This is the fixed front of a 6 kV cubicle, 2000 high; one part suits all six in a house, 240 a year. Positions are x from the left wall's middle and z from the foot.

- Side walls: 2 thick, middles 800 apart; the front stands between them.
- Door, for fuses and cables, hung on this part at the left: covers x 50 to 750, z 100 to 1005. Its lock's tongue reaches x 738 behind the front.
- Removable busbar cover: from z 1476 to 1995 across three cubicles. It hooks over an edge at z 1500; an M6 bolt at x 400, z 1975 holds it in the outer two.
- A hub of 44 at x 215, z 1300 and a shaft of 25 at x 415, z 1140 turn in a steel frame right behind, and must not rub.
- Two stops with 20 mm shoulders pass M10 threads into that frame at x 123, z 1300 and x 503.5, z 1163.7.

The frame behind carries the drive, so the front can be a flat 2 mm sheet. It is laser-cut in one pass and needs no folds, because the walls on either side stiffen its edges.

It is 798 mm wide, to fit between the wall faces. The door opening, 660 x 865, leaves the door a 20 mm lap all round, and the lock's tongue catches 8 mm behind its edge. The upper opening, 660 x 450, has its lower edge at z 1500 for the cover's hooks.

Between the two, 515 mm of sheet stay whole round the drive. The hub has 2 mm of air in its 48 mm hole and the earthing shaft 5.5 in its 36 mm hole. The stops pass through 11 mm holes, and their shoulders clamp the sheet on the frame.

Each front has the M6 thread for the cover, although the middle one of a row does not use it. That keeps all six alike.

The part in CadQuery (millimetres):

```python
"""MV front."""

import math
import cadquery as cq


def polar(radius, angle, centre=(0, 0)):
    return centre[0] + radius * math.cos(math.radians(angle)), centre[1] + radius * math.sin(math.radians(angle))


CLEAR = {4: 4.5, 6: 6.6, 8: 9, 10: 11, 12: 13.5, 16: 17.5}
BAY = 800
CASE_T = 2
CASE_STILE = 50
CASE_DOOR_Z = 100
CASE_IN = (CASE_T / 2, BAY - CASE_T / 2)
MV_H = 2000
MAIN_SHAFT, EARTH_SHAFT = (215, 1300), (415, 1140)  # x, z
SHAFT_D = 32
HUB_D = 44
MAIN_STOP = (92, 180)
EARTH_TOGGLE = (91.6, 15)  # radius and direction of the post that holds the earthing switch's spring and stops its disc
STOP_POSTS = polar(*MAIN_STOP, MAIN_SHAFT), polar(*EARTH_TOGGLE, EARTH_SHAFT)
HATCH_Z = (1500, 1950)
COVER_BOLT_Z = 1975
BOX_W = 460
BOX_H = 500
CASE_DOORS = {"MV": (BAY, (CASE_DOOR_Z, 1005)), "LV": (BAY, (CASE_DOOR_Z, 1950)), "Cabinet": (BOX_W, (30, BOX_H - 30))}  # the case's width; foot and top


def block(x, y, z):
    """A box between two values on each axis."""
    return cq.Workplane("XY", origin=(x[0], y[0], z[0])).box(x[1] - x[0], y[1] - y[0], z[1] - z[0], centered=False)


def rounded(x, z, radius):
    """A block through the sheet with round corners between two values on each axis."""
    return block(x, (0, CASE_T), z).edges("|Y").fillet(radius)


def case_front(kind, x, height):
    width, (foot, top) = CASE_DOORS[kind]
    opening = rounded((CASE_STILE + 20, width - CASE_STILE - 20), (foot + 20, top - 20), 6)
    return block(x, (0, CASE_T), (0, height)).cut(opening)


def drill(d, points):
    """Cylinders through the sheet at points in x, z."""
    return cq.Workplane("XZ").pushPoints(points).circle(d / 2).extrude(-CASE_T)


front = (
    case_front("MV", CASE_IN, MV_H)
    .cut(drill(HUB_D + 4, [MAIN_SHAFT]))
    .cut(drill(SHAFT_D + 4, [EARTH_SHAFT]))
    .cut(drill(CLEAR[10], STOP_POSTS))
    .cut(rounded((CASE_STILE + 20, BAY - CASE_STILE - 20), HATCH_Z, 6))
    .cut(drill(6, [(BAY / 2, COVER_BOLT_Z)]))
)

result = front
```
